Needed: 50,000 closures a year for the filling hole of a small water tank. The tank rides in a robot vacuum's drawer and feeds a mop.

- Datum: the seat round the hole, on the hole's axis.
- The hole is 13 mm across, in an ABS wall 1.8 mm thick. The seat is the floor of a round recess, 22.5 mm wide and 2 mm deep.
- A shelf passes 2.7 mm above the seat when the drawer slides in.
- Below the wall there is about 20 mm of free depth.
- A pump draws the water out from below, so air must be able to follow.
- It is opened by hand before most runs, and must stay in place when the drawer is carried.
- Water with a little detergent, at room temperature.

The cap is pulled and pushed for years by hand, in a hole with hard edges. Silicone stays elastic and does not mind detergent, and a cap this small is pressed from a charge.

The plug is 13.4 mm in a 13 mm hole, so it seals by its own squeeze. Just under the 1.8 mm wall it swells to a bead of 14 mm, which snaps in and holds the cap when the drawer is carried. From there it tapers to 12 mm, and finds the hole easily. The plug is hollow, with walls of about 1.7 mm, so it gives way as the bead passes.

A flange of 21 mm rests on the seat. It is 1.7 mm thick and stays below the recess's rim, clear of the shelf. But the gap round it is only 0.75 mm, and it lies flat on the seat, so a fingernail can't get under it. The flange therefore has a pull tab on the side that goes in last: 12 mm wide and 0.5 mm thick, it reaches over the recess's rim and lies 8 mm out on the wall, where a nail gets under its end and two fingers can pull it. At the tab's root the flange is thickened to 2.5 mm. The tab's top is 2.5 mm above the seat, 0.2 mm under the shelf, which strokes it flat if they touch.

A pinhole of 0.8 mm lets air follow the water. It can drip if the tank is turned over.

CAD program (OpenSCAD, mm):

```openscad
// Fill cap.

$fn = 96;

flange_r = 10.5;
flange_top = 1.7;
root_top = 2.5;     // full height of the flange, and top of the pull tab
pinhole_r = 0.4;

tab_x0 = 8;
tab_x1 = 19.25;
tab_w = 12;
tab_z0 = 2;
tab_r = 3;

// plugs the water tank; its bead snaps under the rim, and a pinhole lets air follow the water
module plug() {
    rotate_extrude()
        polygon([
            [pinhole_r, root_top], [flange_r, root_top], [flange_r, 0],
            [6.7, 0], [6.7, -1.9], [7, -2.4], [6, -5],
            [4.9, -5], [5, 0], [pinhole_r, 0]
        ]);
}

// the flange keeps its full height only at the root of the pull tab
module flange_relief() {
    translate([0, 0, flange_top])
        linear_extrude(height = 1.3)
            polygon([
                [-11, -11], [11, -11], [11, -tab_w / 2], [7, -tab_w / 2],
                [7, tab_w / 2], [11, tab_w / 2], [11, 11], [-11, 11]
            ]);
}

// the tab lies on the wall beyond the recess, on the side that goes in last (+x)
module pull_tab() {
    translate([0, 0, tab_z0])
        linear_extrude(height = root_top - tab_z0)
            hull() {
                translate([tab_x0, -tab_w / 2])
                    square([1, tab_w]);
                for (side = [-1, 1])
                    translate([tab_x1 - tab_r, side * (tab_w / 2 - tab_r)])
                        circle(r = tab_r);
            }
}

union() {
    difference() {
        plug();
        flange_relief();
    }
    pull_tab();
}
```
